This is the main frame plate of a small six-legged walker. Datum: its top face, z up, x = y = 0 at the centre.

- Worm, 15 mm across, along y at z 1.9, from y -72 to 68.5, with a pulley 17.4 across from y 58.1 to 67.3. Its 14 x 4 bearings start at y -62 and 52.6 and lie in open half-cradles below.
- Six gears, 41 across, 3.2 thick, bore 10.5, at x ±25.5, y 0 and ±42.5.
- Six upright shoulders, journals 10.1, at (±67.5, 0) and (±63.5, ±60.5).
- Four 10.1 stubs from below at (±18, ±72.5).
- Next deck, the middle one, 2.5 thick: underside at z 15, holes 10.5 at (0, -80) and, drawn out to 11.3 along y, at (±14, 85.5). Cranks pass 0.6 under it.
- The walker's own printed C-clip: 13 across, 1.5 thick, for an 8.8 neck.

A dry belt at y 60 draws worm and next deck together with 10 N. The greased gearing pushes the worm rearward with 7 N. We need 20 a year, without tooling, on machines that take 220 x 220 mm.

At 20 a year without tooling, I print the deck in PLA, flat, with everything that stands on it pointing up. The plate is 2.5 mm thick, 183 mm long and 149 mm across its six arms, so it fits the machine in one piece.

Axles and deck posts grow out of the plate with clip grooves, which saves loose pins. Each axle stands on a low pad, so a gear rubs on 14 mm and not on its whole face.

The belt pulls the worm's tail up out of its open cradle. A closed cap therefore arches over that bearing, and another over the front one. They are 2.1 to 3 mm thick, but room for the rear gears thins the rear cap's sides to 0.9 mm at their front edge. The two sides still keep 6.5 mm², on which the belt puts less than 2 MPa, and PLA bears that across its layers. The rear cap ends in a wall with a 10.8 mm opening, which takes the thrust on the bearing's outer ring only. The front seat has 0.5 mm to spare for shrinkage.

From the rear cap an 8 mm wide strut rises to z 15 and keeps the next deck off the cranks. A wall 14.5 mm high behind the bearing separates grease from belt.

The model, in CadQuery:

```python
"""Base deck."""

from math import acos, atan2, cos, degrees, pi, radians, sin
import cadquery as cq

HOLE_D = 10.5
RUN_PLAY = 0.4
PIN_D = HOLE_D - RUN_PLAY
POST_BORE = 4
POST_BORE_DEPTH = 5
NECK_D = 8.8
GROOVE_W, GROOVE_LEDGE = 1.7, 0.1
HEAD_H = 1.3
END_PLAY = 0.1
STUD_H = END_PLAY + GROOVE_W + HEAD_H
EDGE, ROUND = 0.4, 0.7
DECK_T = 2.5
MIDDLE_Z = 15
MIDDLE_TOP = MIDDLE_Z + DECK_T
POST_D, COLLAR_D, COLLAR_H = 11, 15, (6, 2.5, 2.5)  # the height of each base post's flare
BASE_HALF, BASE_NOSE, BASE_TAIL, BASE_CORNER, BASE_TAIL_HALF = 29, -90, 94, 78, 18
CORNER_R = 8
TAIL_SLOT = 0.8  # a deck is located by its holes at the nose; those at the tail are this much longer, for the prints' shrinkage
STUBS = [(x, y) for x in (-18, 18) for y in (-72.5, 72.5)]
BASE_POSTS = [(0, -80), (-14, 85.5), (14, 85.5)]
ARM_ROOT_R, ARM_END_R = 10, 7.2
BASE_ARM_SLOT = [(14, 2.2), (28.5, 1.8)]
MODULE = 1.6
TEETH = 24
LEAD = pi * MODULE
GEAR_R = MODULE * TEETH / 2
WORM_R = 6.3
GEAR_X, GEAR_PITCH = GEAR_R + WORM_R, 42.5
GEAR_Z, GEAR_T = 0.3, 3.2
GEAR_PAD_D = 14
TIMING_HOLE_D, TIMING_R = 2, 8.7  # in gear and base deck, for a stub of filament while the gears go on
WORM_Z = GEAR_Z + GEAR_T / 2
WORM_SPAN = (-72, 68.5)
WORM_NECK_D = 9.2
BEARING_D = 14
BEARING_W = 4
SEAT_PLAY = 0.1
SEAT_R = (BEARING_D + SEAT_PLAY) / 2
BEARING_Y = (-62, 52.6)
CAP_R, CAP_WALL, CAP_BORE, CAP_LIP, REAR_CAP_L = 10, 1.6, 12.2, 0.5, 2  # the bearing caps on the base deck
FRONT_ROOM = 0.5  # ahead of the front bearing and its cradle, for the prints' shrinkage; the thrust keeps the worm on its rear seat
STRUT_W, STRUT_REACH, STRUT_FOOT_Z = 8, 3.5, 10  # from the rear cap up to the middle deck
SHIELD_T, SHIELD_H, SHIELD_BORE = 1.1, 14.5, 10.8  # the wall between the greased gearing and the belt
WING_R, WING_T, WING_H, WING_X = 21.4, 1.1, 5, 19  # its wings, round the rear gears' teeth
CARRIER_SPAN = (BEARING_Y[0], BEARING_Y[1] + BEARING_W)
SEAT_SPAN = (CARRIER_SPAN[0] - FRONT_ROOM, CARRIER_SPAN[1] + END_PLAY)
WORM_SLOT_W = 19.2
BELT_BAY_W, BELT_BAY, BELT_BAY_R = 22, (CARRIER_SPAN[1] + END_PLAY + SHIELD_T, 73), (2, 5)
MIDDLE_SHOULDER, END_SHOULDER = (67.5, 0), (63.5, 60.5)
SHOULDER_CONE = 1
RIGHT_CRANK, END_TEETH = 190, GEAR_PITCH / LEAD - 7


def polar(length, angle):
    return cq.Vector(length * cos(radians(angle)), length * sin(radians(angle)))


def bearing_of(v):
    return degrees(atan2(v.y, v.x))


class Leg:
    """One leg at its crank angle."""

    def __init__(self, side, row):
        x, y = END_SHOULDER if row else MIDDLE_SHOULDER
        self.shoulder, self.gear = cq.Vector(side * x, row * y), cq.Vector(side * GEAR_X, row * GEAR_PITCH)
        self.arm_length, self.arm_angle = (self.shoulder - self.gear).Length, bearing_of(self.shoulder - self.gear)
        self.phase = side * (RIGHT_CRANK + (row * END_TEETH * 360 / TEETH if row else 180))


LEGS = [Leg(side, row) for side in (-1, 1) for row in (-1, 0, 1)]


def wrap(leg, circles):
    """A plate as thick as the deck, drawn taut round two circles (x, radius) on the line from the leg's gear toward its shoulder."""
    (xa, ra), (xb, rb) = circles
    way = acos((ra - rb) / (xb - xa))
    c, s = cos(way), sin(way)
    return (
        cq.Workplane("XY", origin=leg.gear.toTuple())
        .transformed(rotate=(0, 0, leg.arm_angle))
        .moveTo(xa + ra * c, ra * s)
        .threePointArc((xa - ra, 0), (xa + ra * c, -ra * s))
        .lineTo(xb + rb * c, -rb * s)
        .threePointArc((xb + rb, 0), (xb + rb * c, rb * s))
        .close()
        .extrude(-DECK_T)
    )


def stud_outline(seat):
    """Radius and height of a pin's end beyond the face at seat: the clip's groove and the head."""
    r, ledge, neck = PIN_D / 2, PIN_D / 2 - GROOVE_LEDGE, NECK_D / 2
    low, high = END_PLAY, END_PLAY + GROOVE_W
    steps = [(r, low), (ledge, low), (neck, low + ledge - neck), (neck, high - ledge + neck), (ledge, high), (r, high), (r, STUD_H - EDGE), (r - EDGE, STUD_H)]
    return [(x, seat + z) for x, z in steps]


def turned(outline):
    """A solid of revolution about z from (radius, height) points."""
    return cq.Workplane("XZ").polyline(outline).close().revolve(360, (0, 0, 0), (0, 1, 0))


def post(foot, seat, bore, depth, stout=False, flare=0):
    """A post from foot that takes a clip at seat. A stout one steps in under the deck that it carries."""
    r, top, deck = PIN_D / 2, seat + STUD_H, seat - DECK_T
    step = [(POST_D / 2, deck - flare), (COLLAR_D / 2, deck - EDGE), (COLLAR_D / 2, deck)] if flare else [(POST_D / 2, deck)]
    shank = [(POST_D / 2, foot), *step, (r, deck)] if stout else [(r, foot)]
    return turned([(0, foot), *shank, *stud_outline(seat), (bore / 2 + EDGE, top), (bore / 2, top - EDGE), (bore / 2, top - depth), (0, top - depth)])


def post_holes(posts):
    """A deck's holes for the posts of the one below: round at the nose, drawn out lengthwise at the tail."""
    nose = cq.Workplane("XY").pushPoints([p for p in posts if p[1] < 0]).circle(HOLE_D / 2).extrude(-DECK_T)
    tail = cq.Workplane("XY").pushPoints([p for p in posts if p[1] > 0]).slot2D(TAIL_SLOT + HOLE_D, HOLE_D, 90).extrude(-DECK_T)
    return nose.union(tail)


def along_y(y):
    """The upright plane at y, with x across and height as its second axis; it extrudes toward -y."""
    return cq.Workplane("XZ", origin=(0, y, 0))


def arch(r, start, end):
    """An opening round the worm's axis, which runs out through the base deck's underside with a lead-in.
    Its roof slopes at 45 degrees up to a short bridge, so that it doesn't sag"""
    c = r * cos(radians(45))
    bridge = c - (r - c + EDGE)
    a = radians(22.5)
    return (
        along_y(end)
        .moveTo(r + EDGE, -DECK_T)
        .lineTo(r, EDGE - DECK_T)
        .lineTo(r, WORM_Z)
        .threePointArc((r * cos(a), WORM_Z + r * sin(a)), (c, WORM_Z + c))
        .lineTo(bridge, WORM_Z + r + EDGE)
        .lineTo(-bridge, WORM_Z + r + EDGE)
        .lineTo(-c, WORM_Z + c)
        .threePointArc((-r * cos(a), WORM_Z + r * sin(a)), (-r, WORM_Z))
        .lineTo(-r, EDGE - DECK_T)
        .lineTo(-r - EDGE, -DECK_T)
        .close()
        .extrude(end - start)
    )


def deck_slot(width, start, end):
    """A rectangular opening through the deck, centred across it"""
    return cq.Workplane("XY", origin=(0, start, -DECK_T)).box(width, end - start, DECK_T, centered=(True, False, False))


def belt_bay():
    """The opening behind the shield in which the worm's pulley turns, with room to roll the belt off its end"""
    bay = deck_slot(BELT_BAY_W, *BELT_BAY)
    return bay.edges("|Z and <Y").fillet(BELT_BAY_R[0]).edges("|Z and >Y").fillet(BELT_BAY_R[1])


half = [(0, BASE_NOSE), (BASE_HALF, -BASE_CORNER), (BASE_HALF, BASE_CORNER), (BASE_TAIL_HALF, BASE_TAIL)]
front, rear = SEAT_SPAN
cap_spans = (front - CAP_WALL, BEARING_Y[0] + BEARING_W + CAP_LIP), (rear - REAR_CAP_L, rear + SHIELD_T)
rear_gears = [(x, GEAR_PITCH) for x in (-GEAR_X, GEAR_X)]

deck = (
    cq.Workplane("XY")
    .polyline([*half, *[(-x, y) for x, y in half[:0:-1]]])
    .close()
    .extrude(-DECK_T)
    .edges("|Z")
    .fillet(CORNER_R)
)
for leg in LEGS:
    deck = deck.union(wrap(leg, [(-ARM_ROOT_R, ARM_ROOT_R), (leg.arm_length, ARM_END_R)]))
deck = deck.faces(">Z").edges().fillet(ROUND)

deck = deck.cut(post_holes(STUBS))
hole_rims = [e for w in deck.faces("<Z").val().innerWires() for e in w.Edges()]
deck = deck.newObject(hole_rims).chamfer(EDGE)

for leg in LEGS:
    deck = deck.cut(wrap(leg, BASE_ARM_SLOT))
timing_holes = [(leg.gear - polar(TIMING_R, leg.phase)).toTuple() for leg in LEGS]
deck = (
    deck.cut(cq.Workplane("XY").pushPoints(timing_holes).circle(TIMING_HOLE_D / 2).extrude(-DECK_T))
    .cut(deck_slot(WORM_SLOT_W, cap_spans[0][1], cap_spans[1][0]))
    .cut(deck_slot(WORM_NECK_D, WORM_SPAN[0] - 1, -1))
    .cut(belt_bay())
)

# The shield: a wall behind the rear bearing, up to the middle deck, with a wing round each rear gear. Grease stays ahead of it, the belt runs behind it
behind = cq.Workplane("XY", origin=(0, rear, 0))
wings = (
    cq.Workplane("XY")
    .pushPoints(rear_gears)
    .circle(WING_R + WING_T)
    .extrude(WING_H)
    .intersect(behind.box(2 * WING_X, WING_R, WING_H, centered=(True, False, False)))
)
shield = behind.box(2 * WING_X, SHIELD_T, SHIELD_H, centered=(True, False, False))
deck = deck.union(wings).union(shield)

# A closed cap over each bearing takes the belt's pull, and its end wall the worm's thrust, on the outer ring
for (start, end), bore in zip(cap_spans, (CAP_BORE, SHIELD_BORE)):
    cap = (
        along_y(end)
        .moveTo(-CAP_R, 0)
        .lineTo(CAP_R, 0)
        .lineTo(CAP_R, WORM_Z)
        .threePointArc((0, WORM_Z + CAP_R), (-CAP_R, WORM_Z))
        .close()
        .extrude(end - start)
    )
    deck = deck.union(cap).cut(arch(bore / 2, start, end))

# A strut leans forward from the rear cap to the middle deck's underside, so that the belt can't draw the middle deck down onto the cranks
face = cap_spans[1][0]
strut = (
    cq.Workplane("YZ")
    .polyline([(rear, STRUT_FOOT_Z), (rear, SHIELD_H), (face, MIDDLE_Z), (face - STRUT_REACH, MIDDLE_Z), (face - STRUT_REACH, STRUT_FOOT_Z + STRUT_REACH), (face, STRUT_FOOT_Z)])
    .close()
    .extrude(STRUT_W / 2, both=True)
)
deck = (
    deck.union(strut)
    .cut(cq.Workplane("XY").pushPoints(rear_gears).circle(WING_R).extrude(SHIELD_H))
    .cut(arch(SEAT_R, front, rear))
)

deck = (
    deck.copyWorkplane(cq.Workplane("XY"))
    .pushPoints([leg.shoulder.toTuple() for leg in LEGS])
    .cskHole(HOLE_D, HOLE_D + 2 * SHOULDER_CONE, 90)
)

gear_post = cq.Workplane("XY").circle(GEAR_PAD_D / 2).extrude(GEAR_Z - END_PLAY, both=True).union(post(0, GEAR_Z + GEAR_T, POST_BORE, POST_BORE_DEPTH))
for leg in LEGS:
    deck = deck.union(gear_post.translate(leg.gear.toTuple()))
for (x, y), flare in zip(BASE_POSTS, COLLAR_H):
    deck = deck.union(post(0, MIDDLE_TOP, POST_BORE, POST_BORE_DEPTH, stout=True, flare=flare).translate((x, y, 0)))

result = deck
```
